A small coloured plug is wanted to fill the round hole in a contactor's front cover. It locks nothing and carries no current, but it must not fall out, turn loosely or be pulled out from the front. We need 200,000 a year, for indoor panels with air up to 40 °C.

Take the cover's front surface at the hole's axis as datum. The hole is 5.95 mm across and runs through a boss 8.4 mm across, whose rear face is 2.7 mm behind the datum. Once the cover is fitted, a terminal guard lies 3.8 mm behind the datum, under the lower right part of the hole. The plug should look flush from the front, and a finger may push on it with 50 N.

A plug pushed in from the front could be picked out from the front, so this one goes in from behind and has a collar at its back. The collar is 6.7 mm across, 0.75 mm more than the hole, and can't follow the body through.

Boss and guard stand 1.1 mm apart. The collar is 0.9 mm thick, so it is shut in between them with 0.2 mm to spare. A finger's push goes through it to the guard, which lies under only part of it, so 50 N on the plug is to be tested. The whole plug is 3.7 mm long, which brings its front flush.

The body is 6 mm across, a press of 0.05 mm in the hole. That only has to stop it turning and hold it until the cover is on. Unfilled nylon gives enough for such a light press, and it moulds in the colour wanted.

A blind slot in the front, 1.5 x 3.5 mm and 2.5 mm deep, also thins the 6 mm lump to 2.25 mm on either side, so it sinks less as it cools.

The part in FreeCAD (millimetres):

```python
"""Seal peg."""

import FreeCAD as App
import Part
from FreeCAD import Vector

PEG_D = 6
PEG_L = 3.7
PEG_SLOT = (1.5, 3.5)
PEG_COLLAR = (6.7, 0.9)

peg = Part.makeCylinder(PEG_D / 2, PEG_L, Vector(0, 0, -PEG_L))
collar = Part.makeCylinder(PEG_COLLAR[0] / 2, PEG_COLLAR[1], Vector(0, 0, -PEG_L))  # collar between cover and guard
slot = Part.makeBox(PEG_SLOT[0], PEG_SLOT[1], 2.5, Vector(-PEG_SLOT[0] / 2, -PEG_SLOT[1] / 2, -2.5))

result = peg.fuse(collar).cut(slot).removeSplitter()
Part.show(result)
```
